A hull-stripping robot feeds water at 260 MPa through a rotary joint. Its pressure seal and a bronze support disc are dropped into a steel housing from below, and a nut must hold them there. The seal is replaced regularly.

Depths are from the cavity's mouth.
- Thread M18 x 1.5, full for 10 mm; its core hole, 16.5 mm, ends at 13 mm on a flat floor.
- Disc recess beyond that: 14 mm diameter, 3 mm deep. The nut must shut it without squeezing the disc.
- A 6 mm stem spins through the middle and mustn't touch the nut.
- The water pushes seal and disc outward with 22 kN.
- A lip seal sits 4 mm outside the mouth, so keep the nut inside the cavity.
- Leaked water must drain past the stem.
- 200 a year.

The nut has to stop at a fixed depth, not at a feel of tightness. It is 13 mm long, with a plain 16 mm nose that runs through the unthreaded end of the hole and lands on the floor round the recess. Tightened home, it is flush with the mouth and leaves the disc its play.

The first 8 mm carry the thread. After the end chamfers about four full turns remain, and 22 kN shears them at roughly 95 MPa. Stainless 420, hardened to 36 HRC, takes that with a wide margin and stands the water. 

The 6.5 mm bore leaves 0.25 mm round the stem, which is enough to run free and to let leakage out.

There is no room for a hexagon, so two 2.5 mm holes, 12 mm apart and 4 mm deep, take a pin spanner. The nut is turned and threaded from bar, drilled in a jig, then hardened.

The model, in FreeCAD:

```python
"""Gland nut. Screws home against the floor of its thread, and carries the backup disc and the pressure seal's 22 kN"""

import FreeCAD as App
import Part
from FreeCAD import Vector

NUT_L = 13
NUT_THREAD = 18
NUT_THREAD_L = 8
NUT_NOSE = 16
NUT_BORE = 6.5
NUT_PIN = 2.5
UP = Vector(0, 0, 1)


def section(*corners):
    """The half section (r, z) of a round piece."""
    points = [Vector(r, 0, z) for r, z in corners]
    return Part.Face(Part.makePolygon(points + points[:1]))


NUT_PIN_HOLES = [(-6, 0), (6, 0)]

gland = section(
    (NUT_BORE / 2, 0),
    (NUT_THREAD / 2 - 1, 0),
    (NUT_THREAD / 2, 1),
    (NUT_THREAD / 2, NUT_THREAD_L - 1),
    (NUT_NOSE / 2, NUT_THREAD_L),
    (NUT_NOSE / 2, NUT_L - 0.3),
    (NUT_NOSE / 2 - 0.3, NUT_L),
    (NUT_BORE / 2, NUT_L),
).revolve(Vector(0, 0, 0), UP, 360)
gland = gland.cut([Part.makeCylinder(NUT_PIN / 2, 4, Vector(x, y, 0)) for x, y in NUT_PIN_HOLES])  # for a pin spanner

result = gland
Part.show(result)
```
